The front of our blasting robot's column is open at its head, and rebounding shot flies in. A V-shaped band already closes the top 50 mm; carry that cover further down, with a part that is welded to the band's lower edge.

Heights are measured down from the column's top, depths from the slew axis. Seen from above, the band's outside runs straight from 260 either side of centre, 62 behind the axis, toward a point 160 before it, where the corner is rounded with a radius of 60. The column's two beams have their front faces 70 behind the axis, from 180 to 260 either side of centre. At the top of its stroke the lifting carriage comes up to 276 below the column's top, and must not touch; only more than 120 behind the axis does it reach higher, to 207. A flat plate, cut to suit your part, will close the bottom. No load but shot, which should not lie on it. One a machine.

The cover goes on from the band at 51 down and ends at 237, which leaves 39 over the front of the raised carriage for the closing plate and some air. The carriage's higher part, more than 120 behind the axis, rises behind the cover, which reaches only 64 behind it; the closing plate must end before that part too.

It is 3 mm S235, laser-cut flat and rolled. The shape is kept to two flat flanks and one round nose of constant radius 60, so a single sheet forms it without stretching.

From top to bottom the nose line runs back 70 over the height of 186. Both flanks therefore face slightly downward, and no shot can lie on them. The V keeps its angle while it leans, so it meets the plane 62 behind the axis at a smaller width: 259 either side at the top, 178 at the bottom. The rear edges thus stay near that plane, about 6 before the beams. Cut edges are broken by 0.25.

The part in FreeCAD (millimetres):

```python
"""Cap shell. Here z is the height above the floor, with the column's top at 6025, and y runs backward from the slew axis."""

import math
import FreeCAD as App
import Part
from FreeCAD import Vector

SHEET = 3
EDGE_BREAK = 0.25  # on cut edges that lie open to the hand
COLUMN_X = 260
COLUMN_TOP = 6025
CAP_APEX, CAP_END, CAP_R, CAP_BAND, CAP_Z, CAP_LOW_X = -160, 62, 60, 50, 5788, 178
CAP_ANGLE = math.degrees(math.atan2(CAP_END - CAP_APEX, COLUMN_X))
CAP_LOW_APEX = CAP_END - CAP_LOW_X * math.tan(math.radians(CAP_ANGLE))
CAP_SHELL_TOP = COLUMN_TOP - CAP_BAND - 1
CAP_RIDGE = Vector(0, CAP_LOW_APEX - CAP_APEX, CAP_Z - CAP_SHELL_TOP).normalize()

# The V's section, square to the ridge
apex = Vector(0, CAP_APEX, CAP_SHELL_TOP)
back = Vector(0, -CAP_RIDGE.z, CAP_RIDGE.y)
end = Vector(COLUMN_X, CAP_END, CAP_SHELL_TOP) - apex
along = (end - CAP_RIDGE * end.dot(CAP_RIDGE)).normalize()
half = along.getAngle(back)
centre = apex + back * (CAP_R / math.sin(half))
tip = centre - back * CAP_R
joint = apex + along * (CAP_R / math.tan(half))  # where the nose runs into the right flank
normal = (centre - joint).normalize()


def at_height(point, z):
    """Slides a point along the ridge to a height."""
    return point + CAP_RIDGE * ((z - point.z) / CAP_RIDGE.z)


def flipped(v):
    return Vector(-v.x, v.y, v.z)


def polygon(*points):
    return Part.Face(Part.makePolygon([*points, points[0]]))


def flank(corners, inward):
    """Both sides of a flank and its three cut edges; it is open toward the nose."""
    inner = [p + inward * SHEET for p in corners]
    walls = [polygon(corners[k], corners[k + 1], inner[k + 1], inner[k]) for k in range(3)]
    return [polygon(*corners), polygon(*inner)] + walls


def nose(depth):
    """The round face of the nose at a depth in the sheet. Its ends are cut square to the sheet."""
    side = joint + normal * depth
    start = CAP_RIDGE * -100
    arc = Part.Arc(side + start, tip + back * depth + start, flipped(side) + start).toShape()
    ends = []
    for z in (CAP_SHELL_TOP, CAP_Z):
        a = at_height(tip, z) + back * depth
        b = at_height(joint, z) + normal * depth
        a.x = b.x = -CAP_R
        ends.append((a - (b - a), b + (b - a)))
    (a, b), (c, d) = ends
    taper = polygon(a, b, d, c).extrude(Vector(2 * CAP_R, 0, 0))
    return arc.extrude(CAP_RIDGE * 400).common(taper).Faces[0]


# The cap's tapered part: a V with a round nose, whose ridge leans forward
top_x = COLUMN_X - 1
corners = [
    at_height(joint, CAP_SHELL_TOP),
    Vector(top_x, CAP_APEX + top_x * math.tan(math.radians(CAP_ANGLE)), CAP_SHELL_TOP),
    Vector(CAP_LOW_X, CAP_END, CAP_Z),
    at_height(joint, CAP_Z),
]
faces = flank(corners, normal) + flank([flipped(p) for p in corners], flipped(normal))

outer, inner = nose(0), nose(SHEET)
outer_edges = sorted(outer.Edges, key=lambda e: e.CenterOfMass.z)
inner_edges = sorted(inner.Edges, key=lambda e: e.CenterOfMass.z)
faces += [outer, inner]
faces += [Part.makeRuledSurface(outer_edges[k], inner_edges[k]) for k in (0, -1)]

skin = Part.Compound(faces)
skin.sewShape(1e-5)
shell = Part.makeSolid(skin.Shells[0])

# Every sharp outside edge, so not the smooth joints between the nose and the flanks
sharp = [e for e in shell.Edges if not 1 < abs(e.CenterOfMass.x) < CAP_R]
result = shell.makeChamfer(EDGE_BREAK, sharp)
Part.show(result)
```
